On each motor of a racing quadcopter, a steel lock nut clamps a plastic propeller. This part goes between them.

- Propeller hub: glass-filled nylon, top face 12.9 mm across, bore 5.1 mm.
- Nut: M5, 8 mm across flats, 6.2 mm high, with a bearing face 8 mm across.
- Stud: 5 mm, standing 8.4 mm above the hub. Its last 0.6 mm is chamfer, and full thread must pass right through the nut.
- Friction at the hub drives the propeller with 0.056 N m, so the clamping must hold without crushing the plastic.
- It turns at 13,800 rpm and must be concentric.
- It is removed at every propeller change.
- 4,000 a year.

The stud settles the height: 8.4 - 0.6 - 6.2 leaves 1.6 mm, and I use all of it for stiffness.

The lower face is 13.5 mm across and covers the whole hub. The plastic carries the clamping on (12.9² - 5.2²) / (8² - 5.2²) = 3.8 times the area that the nut alone would press. Toward the top the washer narrows to 9 mm, still wider than the nut's 8 mm face. The cone leaves metal where the load spreads and drops it at the edge, where a 0.6 mm rim is enough.

A 5.2 mm bore slides over the stud and keeps the washer within 0.1 mm of centre. I turn and part it from 6061-T6 rod, which keeps bore and rim concentric, then tumble it and anodise it black.

The model, in build123d:

```python
"""Propeller washer."""

from build123d import *

WASHER_D, WASHER_TOP_D, WASHER_H, WASHER_RIM, WASHER_BORE = 13.5, 9, 1.6, 0.6, 5.2


def rounded(corners):
    """A polygon from (x, y, corner radius)."""
    with BuildSketch() as sketch:
        with BuildLine():
            FilletPolyline([c[:2] for c in corners], radius=[c[2] for c in corners], close=True)
        make_face()
    face = sketch.face()
    return face if face.normal_at().Z > 0 else -face


def turned(profile):
    """The half section of a round piece, from (radius, height)."""
    return Plane.XZ * rounded([(r, z, 0) for r, z in profile])


with BuildPart() as washer:
    revolve(turned([(WASHER_BORE / 2, 0), (WASHER_D / 2, 0), (WASHER_D / 2, WASHER_RIM), (WASHER_TOP_D / 2, WASHER_H), (WASHER_BORE / 2, WASHER_H)]), Axis.Z)

result = washer.part
```
